As a robot's elbow turns, its cable harness slides to and fro through a plastic guide. The guide must stand far out from the elbow housing so that the harness passes outside the lower arm. Design what holds it.

Datum: midway between two M8 threads in a flat pad on the housing; z points away from the pad, in mm.

- Threads at (-18, 31) and (18, -31). The pad is about 69 × 106, with its long sides parallel to the line through the threads. It reaches 15 past that line toward the guide, and 54 the other way.
- Another cable bracket, 6 mm thick, is screwed to the same pad. Its near edge runs from (-24, -10) to (-59, 51), and it lies on the side away from the guide.
- Guide: fixed by two M6 screws at (134, -45) and (206, -45), on a face at z = 201 that looks back toward the housing. The 42 mm harness runs through it along y.
- Load: 50 N in any direction, many times a day.
- Room: x -70 to 240, y -160 to 90, z to 220. The lower arm sweeps through part of it as the elbow turns, from about z = 15 to 140. Between these heights, stay beyond x = 55 (beyond x = 70 above z = 40), and on the +y side of a line from (55, -125) to (240, -60).
- 1,200 robots a year, one in each.

The two faces are parallel but 201 mm apart, and offset by about 170 mm. A Z-shaped strip joins them: two bends of 76°, one each way, bring the outer leg back parallel to the pad.

I cut it by laser from 3 mm DC01 sheet and bend it on the brake. A casting or weldment would be heavier and dearer for such a light load. The sloping leg is about 80 mm wide throughout. With 50 N at the guide, roughly 0.25 m from the middle of the foot, the moment is about 12 N m at most, and the stress stays below 100 MPa. The leg will flex a little, which does no harm to a guide that lets the harness slide.

The foot has two 9 mm holes for the M8 screws. The outer leg has two 8.7 mm holes for M6 clinch nuts, because the sheet is too thin for threads. Powder coat finishes it.

The model, in build123d:

```python
"""Elbow bracket."""

import math
from typing import NamedTuple
from build123d import *

PEDESTAL_H = 870
SHOULDER_X, SHOULDER_Z = 145, 540
ARM_L = 870
ELBOW_RISE, FOREARM_L = 210, 1025
POSE = {"swivel": 49.5, "shoulder": -49, "elbow": -49, "roll": 0, "bend": 30, "twist": 0}
BASE = Pos(0, 0, PEDESTAL_H)
TURRET = BASE * Rot(0, 0, POSE["swivel"])
ARM = TURRET * Pos(SHOULDER_X, 0, SHOULDER_Z) * Rot(0, POSE["shoulder"], 0)
ELBOW = ARM * Pos(0, 0, ARM_L) * Rot(0, -POSE["elbow"], 0)
FOREARM = ELBOW * Pos(FOREARM_L, 0, ELBOW_RISE)
WRIST = FOREARM * Rot(0, POSE["bend"], 0)
STOCK = 3
LEAD_IN = 0.5
SLOT_PLAY = 1  # either way, along the slot that takes a clocking dowel
SHEET, THICK_SHEET, BEND_K = 3.04, 6.35, 0.43
BEND_R = {SHEET: 4, THICK_SHEET: 8}
PITCH = {3: 0.5, 4: 0.7, 5: 0.8, 6: 1, 8: 1.25, 10: 1.5, 12: 1.75, 16: 2, 20: 2.5}
CLEARANCE = {3: 3.4, 4: 4.5, 5: 5.5, 6: 6.6, 8: 9, 10: 11, 12: 13.5, 16: 17.5, 20: 22}
HEAD = {3: 5.5, 4: 7, 5: 8.5, 6: 10, 8: 13, 10: 16, 12: 18, 16: 24, 20: 30}  # ISO 4762
WASHERS = {6: (6.4, 12, 1.6), 8: (8.4, 16, 1.6), 10: (10.5, 20, 2), 20: (21, 37, 3)}  # ISO 7089, 300 HV
CLINCH = {4: (5.4, 7.9, 2), 6: (8.7, 11, 4)}  # self-clinching nuts: hole, body, height
HERE = Location()


def along(axis, x=0, y=0, z=0):
    """A place whose z points along the named axis."""
    way = [int(axis[0] + "1") * (axis[1] == name) for name in "XYZ"]
    return Plane((x, y, z), (0, 1, 0) if axis[1] == "X" else (1, 0, 0), way).location


def polar(r, angle, x=0, y=0):
    return x + r * math.cos(math.radians(angle)), y + r * math.sin(math.radians(angle))


def corners(x0, x1, y0, y1):
    return [(x0, y0), (x1, y0), (x1, y1), (x0, y1)]


class Holes(NamedTuple):
    """Like holes in the face at 'at'. kind: "drill", "ream" or "tap" (d and depth are then the thread's)."""
    at: Location
    points: list
    d: float
    depth: float
    kind: str = "drill"
    through: bool = False
    counterbore: tuple = ()
    tip: float = 140  # the drill's point, in degrees
    mouth: float = 0  # chamfer of a hole that is left open

    @property
    def reach(self):
        """How deep the tap or reamer goes."""
        return self.depth + (2.2 * PITCH[self.d] if self.kind == "tap" and self.through else 0)

    @property
    def drilled(self):
        """Diameter and depth of the drill that goes first."""
        if self.kind == "tap":
            return round(self.d - PITCH[self.d] + 0.01, 1), self.reach + 2 * PITCH[self.d]
        if self.kind == "ream":
            return round(self.d - (0.3 if self.d < 13 else 0.5), 1), self.depth + 0.6
        return self.d, self.depth + self.through


class Bore(NamedTuple):
    """A round cut from 'top' down to the face at 'at'. core: what is open before; a seat is finished to size and has a lead-in."""
    at: Location
    d: float
    top: float
    core: float = 0
    seat: bool = False
    lead_in: bool = True


class Facing(NamedTuple):
    """A rectangle that is milled flat, from 'top' down to the face at 'at'."""
    at: Location
    x0: float
    x1: float
    y0: float
    y1: float
    top: float = STOCK


class Slot(NamedTuple):
    """A blind slot for a dowel in the face at 'at'. It bears along y only."""
    at: Location
    d: float
    depth: float


class Bolts(NamedTuple):
    """Cap screws across the joint face at 'at'; their heads, or their washers, bear 'grip' above it."""
    at: Location
    points: list
    m: int
    grip: float
    length: int
    washer: bool = False

    @property
    def head_z(self):
        return self.grip + (WASHERS[self.m][2] if self.washer else 0)

    def on(self, place):
        return self._replace(at=place * self.at)

    def tapped(self, through=0):
        return Holes(self.at, self.points, self.m, through or math.ceil(self.length - self.head_z + 1.6 * PITCH[self.m]), "tap", bool(through))

    def clear(self, sunk=0):
        bore = (HEAD[self.m] + (1 if self.m < 8 else 2), sunk) if sunk else ()
        return Holes(self.at * Pos(0, 0, self.grip + sunk), self.points, CLEARANCE[self.m], self.grip + sunk, "drill", True, bore)


def pair(x, y, dx, dy):
    return [(x - dx / 2, y - dy / 2), (x + dx / 2, y + dy / 2)]


DECK_Z = (135, 160)
SWIVEL_AT = along("+Z", z=DECK_Z[1])
SHOULDER_MOTOR_Y = 30
TOWER_TOP = 474
TOWER_ANGLE = 122
SWIVEL_MODULE = 2.5
SWIVEL_TEETH = (26, 86)
TOWER = polar(SWIVEL_MODULE * sum(SWIVEL_TEETH) / 2, TOWER_ANGLE)
SWIVEL_MOTOR_AT = along("-Z", *TOWER, TOWER_TOP) * Rot(0, 0, 180)
SHOULDER_MOTOR_AT = along("-Y", SHOULDER_X, SHOULDER_MOTOR_Y, SHOULDER_Z) * Rot(0, 0, -90)
ELBOW_MOTOR_Y = 2
MOTOR_PLATE_X = (72, 90)
ELBOW_MOTOR_AT = along("-Y", y=ELBOW_MOTOR_Y) * Rot(0, 0, 180)
CASE_AT = along("+X", z=ELBOW_RISE)
ROLL_X = 205
ROLL_AT = along("+X", ROLL_X, 0, ELBOW_RISE)
MOTOR_PLATE_AT = along("+X", MOTOR_PLATE_X[0], 0, ELBOW_RISE)
SPUR_MODULE = 2


class Stage(NamedTuple):
    """A wrist motor's spur stage: teeth, where the motor stands round the forearm's axis, and the gears' rear face."""
    pinion: int
    wheel: int
    angle: float
    x: float

    @property
    def centre(self):
        return polar(SPUR_MODULE * (self.pinion + self.wheel) / 2, self.angle)


STAGES = {"roll": Stage(38, 68, 49, 144), "bend": Stage(26, 60, -37, 119), "twist": Stage(26, 38, 180, 94)}
PLUG_SIDE = {"roll": 90, "bend": 0, "twist": 90}
WRIST_MOTORS_AT = {axis: MOTOR_PLATE_AT * Pos(*stage.centre) * Rot(0, 0, PLUG_SIDE[axis]) for axis, stage in STAGES.items()}
BEVEL_MODULE, BEND_BEVEL, MITRE = 2, (28, 9), (18, 7)  # teeth, face width
SIDE_MODULE = 1.5
SIDE_TEETH = 27
IDLER_X = SIDE_MODULE * SIDE_TEETH
CROSS_X = 2 * IDLER_X
SADDLE_SPAN = 72


class Bracket(NamedTuple):
    """Sheet metal in the flat: bends are (x, angle), fixing holes take M8 screws, and nuts are M6 clinch nuts, or tapped holes in thick sheet."""
    outline: list
    bends: list
    fixing: list
    nuts: list
    spare: list = []  # holes for cable ties
    t: float = SHEET


ELBOW_BRACKET = Bracket([(-48, 40), (6, -56), (74, -56), (264, -92), (282, -92), (282, -140), (370, -140), (370, 60), (314, 60), (282, -12), (264, -12), (74, 26), (22, 26), (0, 66)],
                        [(66, 76), (272, -76)], [polar(36, 120), polar(36, 300)], pair(324, -45, SADDLE_SPAN, 0))


def fixing(bracket, at):
    thick = bracket.t > SHEET
    return Bolts(at, bracket.fixing, 8, bracket.t, 20 if thick else 16, thick)


def rounded(points, r=0):
    """A polygon with round corners; a third number is that corner's own radius."""
    with BuildSketch() as sketch:
        area = sum(a[0] * b[1] - a[1] * b[0] for a, b in zip(points, [*points[1:], points[0]]))
        Polygon(*[p[:2] for p in (points if area > 0 else points[::-1])], align=None)
        for x, y, radius in [(*p, r)[:3] for p in points]:
            if radius:
                fillet(sketch.vertices().sort_by_distance((x, y, 0))[0], radius)
    return sketch.sketch


def pad(points, z0, z1, at=HERE, r=0, taper=0, edge=0, mode=Mode.ADD):
    """An outline extruded from z0 to z1, with draft, and a radius on its far edge."""
    way = Plane(at).z_dir * math.copysign(1, z1 - z0)
    face = (at * Pos(0, 0, z0) * rounded(points, r)).face()
    with BuildPart(mode=Mode.PRIVATE) as solid:
        extrude(face if z1 > z0 else -face, abs(z1 - z0), taper=taper)
        if edge:
            fillet(solid.faces().sort_by(Axis((0, 0, 0), way))[-1].edges(), edge)
    add(solid.part, mode=mode)


def turned(profile, at=HERE, r=0, mode=Mode.ADD):
    """A (radius, z) outline revolved about the z of 'at'."""
    revolve(at * Plane.XZ.location * rounded(profile, r), Axis(at), mode=mode)


def cut_outline(cut):
    """The (radius, z) outline of a bore or hole."""
    r = cut.d / 2
    if isinstance(cut, Bore):
        mouth = [(r, cut.top - LEAD_IN), (r + LEAD_IN, cut.top)] if cut.seat and cut.lead_in else [(r, cut.top)]
        return [(0, 0), (r, 0), *mouth, (0, cut.top)]
    drill, deep = cut.drilled
    line = [(0, -deep - drill / 2 / math.tan(math.radians(cut.tip / 2))), (drill / 2, -deep)]
    line += {"tap": [(drill / 2, -cut.reach), (r, -cut.reach)], "ream": [(r, -deep)]}.get(cut.kind, [])
    if cut.counterbore:
        line += [(r, -cut.counterbore[1]), (cut.counterbore[0] / 2, -cut.counterbore[1])]
    if cut.mouth:
        line += [(line[-1][0], -cut.mouth), (line[-1][0] + cut.mouth, 0)]
    return [*line, (line[-1][0], 1.5), (0, 1.5)]


def machine(*cuts):
    """Takes facings, bores, slots and holes out of the piece."""
    cutters = []
    for cut in cuts:
        with BuildPart(mode=Mode.PRIVATE) as cutter:
            if isinstance(cut, Facing):
                pad(corners(*cut[1:5]), 0, cut.top + 0.5)
            elif isinstance(cut, Slot):
                with BuildSketch(Plane.XY.offset(-cut.depth)):
                    SlotCenterToCenter(2 * SLOT_PLAY, cut.d)
                extrude(amount=cut.depth + 1)
            else:
                turned(cut_outline(cut))
        cutters += [cut.at * Pos(*p) * cutter.part for p in (cut.points if isinstance(cut, Holes) else [(0, 0)])]
    add(cutters, mode=Mode.SUBTRACT)


def bend_allowance(angle, t):
    return math.radians(abs(angle)) * (BEND_R[t] + BEND_K * t)


def bend_centre(angle, t):
    return t + BEND_R[t] if angle > 0 else -BEND_R[t]


def leg(bracket, count=None):
    """Where the flat's coordinates lie after so many of a bracket's bends (all, if left out)."""
    place = HERE
    for x, angle in bracket.bends[:count]:
        hinge = Pos(x - bend_allowance(angle, bracket.t) / 2, 0, bend_centre(angle, bracket.t))
        place = place * hinge * Rot(0, -angle, 0) * hinge.inverse() * Pos(-bend_allowance(angle, bracket.t), 0, 0)
    return place


def nut_holes(bracket):
    d, kind = (6, "tap") if bracket.t > SHEET else (CLINCH[6][0], "drill")
    return Holes(leg(bracket) * Pos(0, 0, bracket.t), bracket.nuts, d, bracket.t, kind, True)


def spare_holes(bracket):
    return Holes(leg(bracket) * Pos(0, 0, bracket.t), bracket.spare, CLEARANCE[6], bracket.t, through=True)


def way(at, x=0, y=0, z=1):
    return [round(v, 6) for v in ((at * Pos(x, y, z)).position - at.position).normalized()]


MESH = {}  # turns of each shaft for one turn of the shaft that it meshes with


def meshed(name, place, teeth, mate, mate_teeth, contact):
    """Turns a gear about its axis until a gap meets its mate's tooth at the pitch point."""
    local = [(at.inverse() * contact).position for at in (place, mate)]
    angles = [math.degrees(math.atan2(p.Y, p.X)) for p in local]
    tangents = [Vector(way(at, -p.Y, p.X, 0)) for at, p in zip((place, mate), local)]
    sense = round(tangents[0].dot(tangents[1]))
    MESH[name] = sense * mate_teeth / teeth
    return place * Rot(0, 0, angles[0] + (180 - sense * angles[1] * mate_teeth) / teeth)


SHAFTS = {"swivel input": TURRET * SWIVEL_AT, "shoulder rotor": TURRET * SHOULDER_MOTOR_AT, "elbow rotor": ELBOW * ELBOW_MOTOR_AT,
          "roll input": ELBOW * ROLL_AT, "bend input": FOREARM * along("-Y"), "twist input": WRIST * along("+X", CROSS_X)}
MITRE_R, BEND_BEVEL_R = BEVEL_MODULE * MITRE[0] / 2, BEVEL_MODULE * BEND_BEVEL[0] / 2
for shaft, place, count, mate, mate_count, contact in [
    ("swivel rotor", TURRET * SWIVEL_MOTOR_AT, SWIVEL_TEETH[0], "swivel input", SWIVEL_TEETH[1], TURRET * Pos(*polar(SWIVEL_MODULE * SWIVEL_TEETH[1] / 2, TOWER_ANGLE))),
    ("bend tube", FOREARM * along("-X"), BEND_BEVEL[0], "bend input", BEND_BEVEL[0], FOREARM * Pos(-BEND_BEVEL_R, -BEND_BEVEL_R)),
    ("front cross shaft", WRIST * along("+Y", CROSS_X), MITRE[0], "twist input", MITRE[0], WRIST * Pos(CROSS_X + MITRE_R, MITRE_R)),
    ("idler", WRIST * along("+Y", IDLER_X), SIDE_TEETH, "front cross shaft", SIDE_TEETH, WRIST * Pos(1.5 * IDLER_X, 0)),
    ("rear cross shaft", WRIST * along("+Y"), SIDE_TEETH, "idler", SIDE_TEETH, WRIST * Pos(IDLER_X / 2, 0)),
    ("twist shaft", FOREARM * along("-X"), MITRE[0], "rear cross shaft", MITRE[0], FOREARM * Pos(-MITRE_R, MITRE_R)),
    *[(f"{axis} rotor", ELBOW * WRIST_MOTORS_AT[axis], stage.pinion, mate, stage.wheel, ELBOW * CASE_AT * Pos(*polar(SPUR_MODULE * stage.wheel / 2, stage.angle)))
      for (axis, stage), mate in zip(STAGES.items(), ("roll input", "bend tube", "twist shaft"))],
]:
    SHAFTS[shaft] = meshed(shaft, place, count, SHAFTS[mate], mate_count, contact)
bracket = ELBOW_BRACKET

flat, far = rounded(bracket.outline, 4), 500
edges = [-far, *[x + side * bend_allowance(angle, bracket.t) / 2 for x, angle in bracket.bends for side in (-1, 1)], far]
with BuildPart() as part:
    for k in range(len(bracket.bends) + 1):
        extrude(leg(bracket, k) * (flat & rounded(corners(edges[2 * k], edges[2 * k + 1], -far, far))), bracket.t)
    for k, (x, angle) in enumerate(bracket.bends):
        start = edges[2 * k + 1]
        span = (flat & rounded(corners(start, x, -far, far))).bounding_box()
        section = leg(bracket, k) * along("+X", start) * rounded(corners(span.min.Y, span.max.Y, 0, bracket.t))
        revolve(section, Axis(leg(bracket, k) * along("-Y" if angle > 0 else "+Y", start, 0, bend_centre(angle, bracket.t))), abs(angle))
    machine(fixing(bracket, HERE).clear(), nut_holes(bracket), spare_holes(bracket))

result = part.part
```
